Central body of a model-car servo, 40.2 × 20.4 mm, between covers meeting it at z 4 and 24. Datum: underside and case centre; axes on the centre line.

- Motor, from below: 16 × 17, face z 20.7, x −10.4; front boss 5 × 1.5; keying hole 1.5, at x −16. Its 3.8 mm pinion reaches z 24.9.
- Potentiometer, from below: 11 square × 5.5, face z 20.7, x 10; bush 4.5 × 3, shaft 3.5.
- 1.5 mm pins start at z 21.5 (x −1.4) and z 26.8 (x −10.4).
- First gear, 15.4 across, rests at z 23.3 on the x −1.4 pin and meshes with the pinion.
- Second gear rests at z 28.8 on the other; hollow 7.8 wide from z 24.9.
- Output gear, bore 6.21, z 27–30, x 10, pushes sideways with 165 N.
- Upper cover's opening: 37.8 × 18.
- Screws 1.8 at (±17.8, ±7.9).
- Lead grommet, neck 5.95 × 2.9, z 4.5, +x wall.
- 100,000 yearly.

So many seats in one part, 100,000 times a year, call for injection moulding; PBT-GF30 keeps them stiff and in place. A 1.3 mm deck divides a deep lower bay from a shallow gear floor, and everything draws up or down.

The second pin stands above the motor's pinion, so a bridge 7.2 mm across carries it, inside the gear's 7.8 mm hollow. It is open toward the first gear. The pin sockets are 1.485 mm, a light press.

The output gear runs on a hollow 6.15 mm boss that lets the potentiometer's shaft through. At its foot, 165 N × 5.4 mm over 21 mm³ gives 42 MPa.

The motor centres in a 5.03 mm pilot, and a tapered peg in its keying hole takes the torque. Two clips and two ribbed fences hold the potentiometer. The clips' barbs are formed through windows in the deck, so the tool needs no slide. Lips locate the upper cover, and a notch in the end wall takes the grommet.

The model, in FreeCAD:

```python
"""Middle case."""

import math
import FreeCAD as App
import Part
from FreeCAD import Vector

PLAY = 0.12  # across a general fit
RUN_PLAY = 0.03
OUTPUT_END_PLAY = 0.2
PIN_PRESS = 0.015
CRUSH, CRUSH_R = 0.09, 0.3  # half-round ribs that are this much too tight across
LENGTH = 40.2
WIDTH = 20.4
CORNER_R = 1
WALL = 1.2
DRAFT = 0.55
SLOPE = math.tan(math.radians(DRAFT))
SHUT_OFF = 3  # the lean of steel that slides shut on steel
LOW_SEAM, BAND_Z, HIGH_SEAM = 4, 21.3, 24
BAND_STEP = 0.15
SEAM_CHAMFER = 0.15
INSIDE_R, LEAD_IN = 0.4, 0.3  # in the mouldings' hollows and at the mouths of their seats
LIP_W, LIP_PLAY = 0.8, 0.1  # lips that locate the upper cover
HIGH_LIP_H = 0.9
LIP_GAP = 7
SCREW_X, SCREW_Y = 17.8, 7.9
SCREW_HOLE_D = 2
SCREW_BOSS_R, BLOCK_R = 2.1, 2
SCREWS = [(sx * SCREW_X, sy * SCREW_Y) for sx in (-1, 1) for sy in (-1, 1)]
STAGE_1 = (0.3, 10, 50, (20, 0.4, 0.92, 0.03, 0.015))  # motor's pinion and first gear: module, teeth of each, and tooth form, which is not used here
STAGE_4 = (0.6, 10, 28, (25, 0.3, 0.9, 0.06, -0.03))  # the same for the output gear and the pinion that drives it


def centres(stage):
    return stage[0] * (stage[1] + stage[2]) / 2


OUTPUT_X = 10
MIDDLE_X = OUTPUT_X - centres(STAGE_4)
MOTOR_X = MIDDLE_X - centres(STAGE_1)
FLOOR_Z = 23
PIN_D, PIN_CHAMFER = 1.5, 0.15
MIDDLE_PIN_Z = 21.5
END_PIN_Z = 26.8
GEAR_1_Z = 23.3
GEAR_2_Z = 24.9
CROWN_DEPTH = 3.9
OUTPUT_Z, OUTPUT_FACE, OUTPUT_WEB = 27, 4.5, 1.5
MOTOR_D, MOTOR_L, MOTOR_Z = 16, 17, 20.7
MOTOR_NOSE_D = 5
MOTOR_NOSE_H = 1.5
PEG_HOLE_D, PEG_H, PEG_OFFSET = 1.5, 1, 5.6
PEG_D, PEG_TIP_D = PEG_HOLE_D - PLAY, 1
POT_Z = MOTOR_Z
POT_W, POT_H, POT_BUSH_D, POT_BUSH_H = 11, 5.5, 4.5, 3
DECK_Z = FLOOR_Z - 1.3
BAY_L, BAY_W = 37.7, 17.9  # at the open end
RIB_T = 1
THRUST_PAD_D = 4
BRIDGE_D, BRIDGE_CAP_D, BRIDGE_ROOF_Z, BRIDGE_ROOF_D, BRIDGE_WINDOW = 7.2, 4.4, 26.1, 4.6, 1
BRIDGE_TOP = GEAR_2_Z + CROWN_DEPTH
BOSS_D, BOSS_FOOT_D, BOSS_BORE = 6.15, 6.6, 3.9
BOSS_TOP = OUTPUT_Z + OUTPUT_FACE - OUTPUT_WEB - OUTPUT_END_PLAY
CRADLE_T, CRADLE_ANGLE, CRADLE_Z = 1.2, 48, 12
FENCE_L, FENCE_H, FENCE_RIB_PITCH = 7, 3.5, 5.6
GRIP_Z = POT_Z - 2  # the crush ribs on the potentiometer end here
CLIP_W, CLIP_T, CLIP_BARB, CLIP_NOSE, CLIP_WINDOW = 3.2, 0.9, 0.32, 1.5, 1
CLIP_Z = POT_Z - POT_H - PLAY
BOARD_TOP = MOTOR_Z - MOTOR_L
LEAD_Z = BOARD_TOP + 0.8
NECK_W = 6
NECK_H = 2.6


def loft(wires):
    return Part.makeLoft(wires, True, True)


def outline(z, quarter):
    """A closed wire at z, mirrored from its first quarter: sharp corners have one point, round ones the three of an arc."""
    corners = []
    for sx, sy in ((1, 1), (-1, 1), (-1, -1), (1, -1)):
        turn = sx * sy
        corners += [[Vector(sx * x, sy * y, z) for x, y in corner][::turn] for corner in quarter][::turn]
    edges = []
    for corner, following in zip(corners, corners[1:] + corners[:1]):
        if len(corner) == 3:
            edges.append(Part.Arc(*corner).toShape())
        edges.append(Part.LineSegment(corner[-1], following[0]).toShape())
    return Part.Wire(edges)


def rounded_rectangle(length, width, r, z, inset=0):
    x, y, r = length / 2 - inset, width / 2 - inset, r - inset
    k = r * (1 - math.sqrt(0.5))
    return outline(z, [[(x, y - r), (x - k, y - k), (x - r, y)]])


def rectangle(x, y, length, width, z):
    x0, x1, y0, y1 = x - length / 2, x + length / 2, y - width / 2, y + width / 2
    return Part.makePolygon([Vector(x0, y0, z), Vector(x1, y0, z), Vector(x1, y1, z), Vector(x0, y1, z), Vector(x0, y0, z)])


def drafted_block(x, y, length, width, z0, z1, draft):
    """A block of the given size at z0 that narrows toward z1."""
    inset = abs(z1 - z0) * math.tan(math.radians(draft))
    return loft([rectangle(x, y, length, width, z0), rectangle(x, y, length - 2 * inset, width - 2 * inset, z1)])


def turned(x, points):
    """A profile of radii and heights, revolved about the upright axis at x."""
    profile = [Vector(x + r, 0, z) for r, z in points]
    return Part.Face(Part.makePolygon(profile + profile[:1])).revolve(Vector(x, 0, 0), Vector(0, 0, 1), 360)


def seat(x, d, mouth, floor, lead_in):
    """The room for a pin: a plain blind hole with a lead-in."""
    hole = Part.makeCylinder(d / 2, mouth - floor, Vector(x, 0, floor))
    return hole.fuse(Part.makeCone(d / 2, d / 2 + lead_in, lead_in, Vector(x, 0, mouth - lead_in)))


def bay(length, width, reach, z0, z1, draft=DRAFT):
    """A room that opens at z0 and narrows toward z1, with a block left round each screw."""
    wires = []
    for z, inset in ((z0, 0), (z1, abs(z1 - z0) * math.tan(math.radians(draft)))):
        x, y = length / 2 - inset, width / 2 - inset
        block_x, block_y, r = SCREW_X - reach - inset, SCREW_Y - reach - inset, BLOCK_R + inset
        k = r * (1 - math.sqrt(0.5))
        wires.append(outline(z, [[(x, block_y)],
                                 [(block_x + r, block_y), (block_x + k, block_y + k), (block_x, block_y + r)],
                                 [(block_x, y)]]))
    room = loft(wires)
    return room.makeFillet(INSIDE_R, [e for e in room.Edges if abs(e.CenterOfMass.z - z1) < 0.01])


def clip_windows():
    """The steel that comes down through the deck to form the barbs of the potentiometer's clips."""
    return [drafted_block(OUTPUT_X, side * (POT_W / 2 + PLAY - CLIP_WINDOW / 2), CLIP_W + 0.1, CLIP_WINDOW, CLIP_Z, FLOOR_Z, -SHUT_OFF)
            for side in (-1, 1)]


def bridge_side():
    """The room beyond the drafted plane at which the bridge opens toward gear 1."""
    x = MOTOR_X + BRIDGE_WINDOW
    z0, z1 = FLOOR_Z - 1, BRIDGE_TOP
    points = [Vector(x - 2 * SLOPE * (z0 - FLOOR_Z), -BRIDGE_D, z0), Vector(x + BRIDGE_D, -BRIDGE_D, z0),
              Vector(x + BRIDGE_D, -BRIDGE_D, z1), Vector(x - 2 * SLOPE * (z1 - FLOOR_Z), -BRIDGE_D, z1)]
    return Part.Face(Part.makePolygon(points + points[:1])).extrude(Vector(0, 2 * BRIDGE_D, 0))


# Wall, and the band between it and the cover's seam
wall = loft([rounded_rectangle(LENGTH, WIDTH, CORNER_R, BAND_Z),
             rounded_rectangle(LENGTH, WIDTH, CORNER_R, LOW_SEAM, (BAND_Z - LOW_SEAM) * SLOPE)])
band_h = HIGH_SEAM - BAND_Z
band = loft([rounded_rectangle(LENGTH, WIDTH, CORNER_R, z, BAND_STEP + inset)
             for z, inset in ((BAND_Z, 0), (HIGH_SEAM - SEAM_CHAMFER, (band_h - SEAM_CHAMFER) * SLOPE),
                              (HIGH_SEAM, band_h * SLOPE + SEAM_CHAMFER))])
case = wall.fuse(band).removeSplitter()

# All that follows is inside
case = case.cut(bay(BAY_L, BAY_W, SCREW_BOSS_R, LOW_SEAM, DECK_Z))

# Sunk floor of the gear chamber, and the lips that locate the gear cover
inner_l, inner_w = (size - 2 * (WALL + LIP_PLAY + LIP_W) for size in (LENGTH, WIDTH))
case = case.cut(bay(inner_l, inner_w, SCREW_BOSS_R, HIGH_SEAM, FLOOR_Z, 4))
lip_x, lip_y = (inner_l + LIP_W) / 2, (inner_w + LIP_W) / 2
side_l, end_l = 2 * (SCREW_X - SCREW_BOSS_R - 0.3), 2 * (SCREW_Y - SCREW_BOSS_R - 0.3)
short_l = (end_l - LIP_GAP) / 2
lips = [drafted_block(x, y, length, width, HIGH_SEAM, HIGH_SEAM + HIGH_LIP_H, 4)
        for x, y, length, width in ((0, -lip_y, side_l, LIP_W), (0, lip_y, side_l, LIP_W), (lip_x, 0, LIP_W, end_l),
                                    (-lip_x, -(LIP_GAP + short_l) / 2, LIP_W, short_l), (-lip_x, (LIP_GAP + short_l) / 2, LIP_W, short_l))]
case = case.fuse(lips).removeSplitter()

# Bridge over the motor's pinion, open toward gear 1, with the end pin's post
bridge = Part.makeCone(BRIDGE_D / 2, BRIDGE_D / 2 - 0.1, BRIDGE_ROOF_Z + WALL - FLOOR_Z, Vector(MOTOR_X, 0, FLOOR_Z))
bridge = bridge.cut(bridge_side())
case = case.fuse(bridge).removeSplitter()
post = Part.makeCone(BRIDGE_CAP_D / 2, BRIDGE_CAP_D / 2 - 0.15, BRIDGE_TOP - BRIDGE_ROOF_Z, Vector(MOTOR_X, 0, BRIDGE_ROOF_Z))
case = case.fuse(post).removeSplitter()

# Thrust pad of gear 1, and the hollow boss that the output gear runs on
pad = Part.makeCone(THRUST_PAD_D / 2 + 0.1, THRUST_PAD_D / 2, GEAR_1_Z - FLOOR_Z, Vector(MIDDLE_X, 0, FLOOR_Z))
boss = turned(OUTPUT_X, [(0, FLOOR_Z), (BOSS_FOOT_D / 2, FLOOR_Z), (BOSS_FOOT_D / 2 - 0.1, OUTPUT_Z - 0.4), (BOSS_D / 2, OUTPUT_Z),
                         (BOSS_D / 2, BOSS_TOP - LEAD_IN), (BOSS_D / 2 - LEAD_IN, BOSS_TOP), (0, BOSS_TOP)])
case = case.fuse([pad, boss]).removeSplitter()

# Motor seat: a ring, the middle pin's boss, three ribs and a pad with the peg that takes the motor's torque
seat_h = DECK_Z - MOTOR_Z
motor_seat = Part.makeCylinder(BRIDGE_D / 2 + 0.2, seat_h, Vector(MOTOR_X, 0, MOTOR_Z)).multiFuse([
    Part.makeBox(RIB_T, BAY_W, seat_h, Vector(MOTOR_X - RIB_T / 2, -BAY_W / 2, MOTOR_Z)),
    Part.makeBox(BAY_L / 2 + MOTOR_X, RIB_T, seat_h, Vector(-BAY_L / 2, -RIB_T / 2, MOTOR_Z)),
    Part.makeCylinder(PEG_D / 2 + 0.5, seat_h, Vector(MOTOR_X - PEG_OFFSET, 0, MOTOR_Z)),
    Part.makeCylinder(THRUST_PAD_D / 2, seat_h, Vector(MIDDLE_X, 0, MOTOR_Z)),
]).removeSplitter()
case = case.fuse(motor_seat).removeSplitter()
peg = Part.makeCone(PEG_TIP_D / 2, PEG_D / 2, PEG_H, Vector(MOTOR_X - PEG_OFFSET, 0, MOTOR_Z - PEG_H))
case = case.fuse(peg).removeSplitter()

# Motor pocket: a curved wall and three guide ribs, in which the motor turns freely until it drops onto the peg
pocket_r = (MOTOR_D + PLAY) / 2
wires = []
for z, inset in ((DECK_Z, 0), (CRADLE_Z, (DECK_Z - CRADLE_Z) * SLOPE)):
    outer_r, inner_r = pocket_r + CRADLE_T - inset, pocket_r + inset
    y = pocket_r * math.sin(math.radians(CRADLE_ANGLE)) - inset
    outer_x, inner_x = MOTOR_X + math.sqrt(outer_r ** 2 - y ** 2), MOTOR_X + math.sqrt(inner_r ** 2 - y ** 2)
    a, b, c, d = Vector(outer_x, -y, z), Vector(outer_x, y, z), Vector(inner_x, y, z), Vector(inner_x, -y, z)
    wires.append(Part.Wire([
        Part.Arc(a, Vector(MOTOR_X + outer_r, 0, z), b).toShape(),
        Part.LineSegment(b, c).toShape(),
        Part.Arc(c, Vector(MOTOR_X + inner_r, 0, z), d).toShape(),
        Part.LineSegment(d, a).toShape(),
    ]))
pocket = [loft(wires)]
guide_r = pocket_r + 1.2 / 2
for x, y, length, width in ((MOTOR_X, guide_r, RIB_T + 0.3, 1.2), (MOTOR_X - guide_r, 0, 1.2, RIB_T + 0.3), (MOTOR_X, -guide_r, RIB_T + 0.3, 1.2)):
    pocket.append(drafted_block(x, y, length, width, DECK_Z, CRADLE_Z, DRAFT))
case = case.fuse(pocket).removeSplitter()

# Potentiometer's seat, which also stiffens the deck under the boss, and two fences whose crush ribs keep it from turning
fence_x = (POT_W + PLAY + RIB_T) / 2
fences = [drafted_block(OUTPUT_X + side * fence_x, 0, RIB_T, FENCE_L, DECK_Z, DECK_Z - FENCE_H, 1) for side in (-1, 1)]
case = case.fuse(fences).removeSplitter()
case = case.fuse(drafted_block(OUTPUT_X, 0, POT_W + RIB_T, FENCE_L, DECK_Z, POT_Z, 1)).removeSplitter()
crush_x = (POT_W - CRUSH + 2 * CRUSH_R) / 2
crush_ribs = [Part.makeCylinder(CRUSH_R, POT_Z - GRIP_Z, Vector(OUTPUT_X + sx * crush_x, sy * FENCE_RIB_PITCH / 2, GRIP_Z))
              for sx in (-1, 1) for sy in (-1, 1)]
case = case.fuse(crush_ribs).removeSplitter()

# Its two clips, which lean with their windows
face, barb = POT_W / 2 + PLAY, POT_W / 2 - CLIP_BARB
lean = (DECK_Z - CLIP_Z) * math.tan(math.radians(SHUT_OFF))
clips = []
for side in (-1, 1):
    clips.append(loft([
        rectangle(OUTPUT_X, side * (inner + outer) / 2, width, outer - inner, z)
        for z, inner, outer, width in ((DECK_Z, barb, face + CLIP_T + lean, CLIP_W + 0.15), (CLIP_Z, barb, face + CLIP_T, CLIP_W),
                                       (CLIP_Z - 0.4, barb + 0.01, face + CLIP_T - 0.01, CLIP_W - 0.02),
                                       (CLIP_Z - CLIP_NOSE, face, face + CLIP_T - 0.05, CLIP_W - 0.1))
    ]))
case = case.fuse(clips).removeSplitter()
case = case.cut(clip_windows())

# Bores: motor pilot, potentiometer pilot, blind pin sockets
pilot_r, pilot_top = (MOTOR_NOSE_D + RUN_PLAY) / 2, MOTOR_Z + MOTOR_NOSE_H + 0.2
case = case.cut(turned(MOTOR_X, [(0, MOTOR_Z), (pilot_r + LEAD_IN, MOTOR_Z), (pilot_r, MOTOR_Z + LEAD_IN), (pilot_r, pilot_top),
                                 (BRIDGE_ROOF_D / 2, BRIDGE_ROOF_Z), (0, BRIDGE_ROOF_Z)]))
bush_r, bush_top = (POT_BUSH_D + PLAY) / 2, POT_Z + POT_BUSH_H + 0.1
case = case.cut(turned(OUTPUT_X, [(0, POT_Z), (bush_r + LEAD_IN, POT_Z), (bush_r, POT_Z + LEAD_IN), (bush_r, bush_top),
                                  (BOSS_BORE / 2 + 0.06, bush_top + 0.4), (BOSS_BORE / 2, BOSS_TOP), (0, BOSS_TOP)]))
for x, floor, top in ((MIDDLE_X, MIDDLE_PIN_Z, GEAR_1_Z), (MOTOR_X, END_PIN_Z, BRIDGE_TOP)):
    case = case.cut(seat(x, PIN_D - PIN_PRESS, top, floor, PIN_CHAMFER))

# Screw holes, cored from both ends, and the grommet's notch
half = (HIGH_SEAM - LOW_SEAM) / 2
for x, y in SCREWS:
    case = case.cut(Part.makeCone(SCREW_HOLE_D / 2, SCREW_HOLE_D / 2 + SLOPE * half, half, Vector(x, y, LOW_SEAM + half)))
    case = case.cut(Part.makeCone(SCREW_HOLE_D / 2 + SLOPE * half, SCREW_HOLE_D / 2, half, Vector(x, y, LOW_SEAM)))
foot = (NECK_W + 0.1) / 2
head = foot - NECK_H / math.tan(math.radians(89))
notch = [Vector(LENGTH / 2, y, LEAD_Z + z) for y, z in ((-foot, -NECK_H / 2), (foot, -NECK_H / 2), (head, NECK_H / 2), (-head, NECK_H / 2))]
case = case.cut(Part.Face(Part.makePolygon(notch + notch[:1])).extrude(Vector(-2 * WALL, 0, 0)))

result = case.removeSplitter()
Part.show(result)
```
